Job: the soft, scrubbing outside of a pool cleaner's roller. The roller has two halves, so we need 60,000 sleeves a year.

Each sleeve is pushed onto a hard core 150 mm long, which tapers from 53 mm at its inner end to 49.9 mm at its outer end. Six keys, 1.2 mm high, run along it and narrow from 7 to 3.9 mm toward the outer end. A 57 mm shoulder, 1.5 mm thick, stops the sleeve at the inner end. It must stay on without glue and come off when worn.

The roller's axis is drawn 43 mm above the pool floor, but the tracks are stretched over wheels 0.8 mm larger in radius, which lifts it to 43.8 mm. A hood surrounds it at a radius of 48 mm. It turns at 78 rpm with up to 0.2 N m. The robot weighs only about 3.5 N in water, so the brush must press lightly or the tracks lose their grip. Surfaces are plaster and tile, in chlorinated or salt water.

Light pressure decides the shape. Long, thin fins reach a radius of 43.5 mm as moulded. The stretch over the core lifts them to about 44 mm, so the floor bends each by only about 0.2 mm. They stand 14.5 mm above a 58 mm drum and thin from 1.4 mm at the root to 0.9 at the tip.

There are 18 rows, 20° apart. At that reach a row touches the floor over about 11°, so the rows of a sleeve press one at a time. A row can press no harder than the load at which its fins buckle. In TPE of 60 Shore A (E about 3.6 MPa), with I = 139 × 1.25³ / 12 = 23 mm⁴, that is π² × 3.6 × 23 / (4 × 14.5²), about 1 N. Both halves of the roller press at once, so I estimate 2 N of the robot's 3.5 N, to be tested. Slits 1.2 mm wide split each row into nine fins, which follow uneven plaster separately.

TPE is soft enough and can be injection moulded. Four slides form the slit fins, and the sleeve is then stripped off its core.

The bore is 1.1 mm smaller than the hard core. That 2% stretch holds it on, and grooves for the six keys carry the torque. The sleeve is 148.5 mm long, from the shoulder to the core's end.

The weak spot is the fins' reach: 0.2 mm is little, and the tolerances of moulding could use it up. The first sleeves must be tried on a robot, to see that all fins touch the floor. If some don't, the mould can be cut deeper, to a moulded radius of 43.8 mm at most. The floor then bends the fins by 0.5 mm and a row touches over about 17°, still less than the 20° between rows.

CAD program (build123d, mm):

```python
"""Brush sleeve. z runs outward along the roller's axis from 0 at the robot's side, so the inner end, at the core's shoulder, is at z = -159."""

from math import atan2, cos, radians, tan
from build123d import *

LEAST_DRAFT = 0.6
HALF_WIDTH = 163
BRUSH_AXIS, BRUSH_PRESS = (204, 43), 0.5  # the fins as moulded reach so far past the axis' drawn height; the stretch over the core adds about 0.5, but the tracks lift the axis by 0.8, so the floor bends the fins by about 0.2
BRUSH_R, BRUSH_DRUM_R = BRUSH_AXIS[1] + BRUSH_PRESS, 29
BRUSH_SPAN = (2.5, 152.5)
FIN_ROWS, FINS_IN_ROW, FIN_SLIT = 18, 9, 1.2
FIN_THICK = (1.4, 0.9)  # root, tip: thin, so that a row presses with only about 1 N (estimated) and the tracks keep their grip under water
CORE_D = 53
CORE_KEYS = 6
CORE_SHOULDER = 1.5
SLEEVE_STRETCH = 0.55


def outline(corners, inset=0.0):
    """A closed wire through corners (u, v) or (u, v, radius), moved inward by inset."""
    points = [Vector(c[0], c[1]) for c in corners]
    sense = 1 if sum(a.cross(b).Z for a, b in zip(points, points[1:] + points[:1])) > 0 else -1
    bends = []
    for k, corner in enumerate(corners):
        come, go = (points[k] - points[k - 1]).normalized(), (points[(k + 1) % len(points)] - points[k]).normalized()
        turn = atan2(come.cross(go).Z, come.dot(go))
        inward = Vector(-(come + go).Y, (come + go).X).normalized() * sense
        tip = points[k] + inward * (inset / cos(turn / 2))
        convex = 1 if turn * sense > 0 else -1
        if len(corner) > 2:
            radius = max(corner[2] - convex * inset, 0.3)
            leg = radius * abs(tan(turn / 2))
            bends.append((tip - come * leg, tip + inward * (convex * radius * (1 / cos(turn / 2) - 1)), tip + go * leg))
        else:
            bends.append((tip,))
    edges = []
    for bend, following in zip(bends, bends[1:] + bends[:1]):
        if len(bend) > 1:
            edges.append(Edge.make_three_point_arc(*bend))
        if (following[0] - bend[-1]).length > 1e-6:
            edges.append(Edge.make_line(bend[-1], following[0]))
    return Wire(edges)


def oblong(length, width, radius=0, at=(0, 0)):
    """Corners of a rectangle; a radius of half its width makes it a slot."""
    return [(at[0] + u * length / 2, at[1] + v * width / 2, *([radius] if radius else [])) for u, v in ((-1, -1), (1, -1), (1, 1), (-1, 1))]


def between(x0, x1, y0, y1, radius=0):
    return oblong(abs(x1 - x0), abs(y1 - y0), radius, ((x0 + x1) / 2, (y0 + y1) / 2))


def tapered(first, second, start, end, plane=Plane.XY):
    return Solid.make_loft([first.moved(plane.offset(start).location), second.moved(plane.offset(end).location)], ruled=True)


def prism(corners, start, end, draft=0.0, inset=0.0, plane=Plane.XY):
    """An outline drawn out from start to end along the plane's normal, narrowing by its draft."""
    if draft:
        return tapered(outline(corners, inset), outline(corners, inset + abs(end - start) * tan(radians(draft))), start, end, plane)
    return Solid.extrude(Face(outline(corners, inset)).moved(plane.offset(start).location), plane.z_dir * (end - start))


def rod(diameter, start, end, at=(0, 0), draft=0.0, plane=Plane.XY):
    """A round boss or hole from start to end along the plane's normal, narrowing by its draft."""
    base = Plane(plane.from_local_coords((*at, start)), x_dir=plane.x_dir, z_dir=plane.z_dir * (1 if end > start else -1))
    if draft:
        return Solid.make_cone(diameter / 2, diameter / 2 - abs(end - start) * tan(radians(draft)), abs(end - start), base)
    return Solid.make_cylinder(diameter / 2, abs(end - start), base)


def ring_of(shape, count):
    return [shape.rotate(Axis.Z, 360 * k / count) for k in range(count)]


CORE_SPAN = (BRUSH_SPAN[0] - HALF_WIDTH, BRUSH_SPAN[1] - HALF_WIDTH)


def core_form(play=0.0):
    """The brush core's drum with its keys."""
    low, high = CORE_SPAN
    key = prism(between(CORE_D / 2 - 8, CORE_D / 2 + 1.2 + play, -3.5, 3.5), low, high, LEAST_DRAFT)
    return rod(CORE_D + 2 * play, low, high, draft=LEAST_DRAFT).fuse(*ring_of(key, CORE_KEYS))


low, high = CORE_SPAN[0] + CORE_SHOULDER, CORE_SPAN[1]
pitch = (high - low + FIN_SLIT) / FINS_IN_ROW
root, tip = (thick / 2 for thick in FIN_THICK)
fin = [(BRUSH_DRUM_R - 1, -root), (BRUSH_R, -tip), (BRUSH_R, tip), (BRUSH_DRUM_R - 1, root)]
slits = [prism(between(BRUSH_DRUM_R + 2, BRUSH_R + 1, -2, 2), low + k * pitch - FIN_SLIT, low + k * pitch) for k in range(1, FINS_IN_ROW)]
with BuildPart() as sleeve:
    add(rod(2 * BRUSH_DRUM_R, low, high) - core_form(-SLEEVE_STRETCH))
    add(ring_of(prism(fin, low, high).cut(*slits).rotate(Axis.Z, 180 / FIN_ROWS), FIN_ROWS))

result = sleeve.part
```
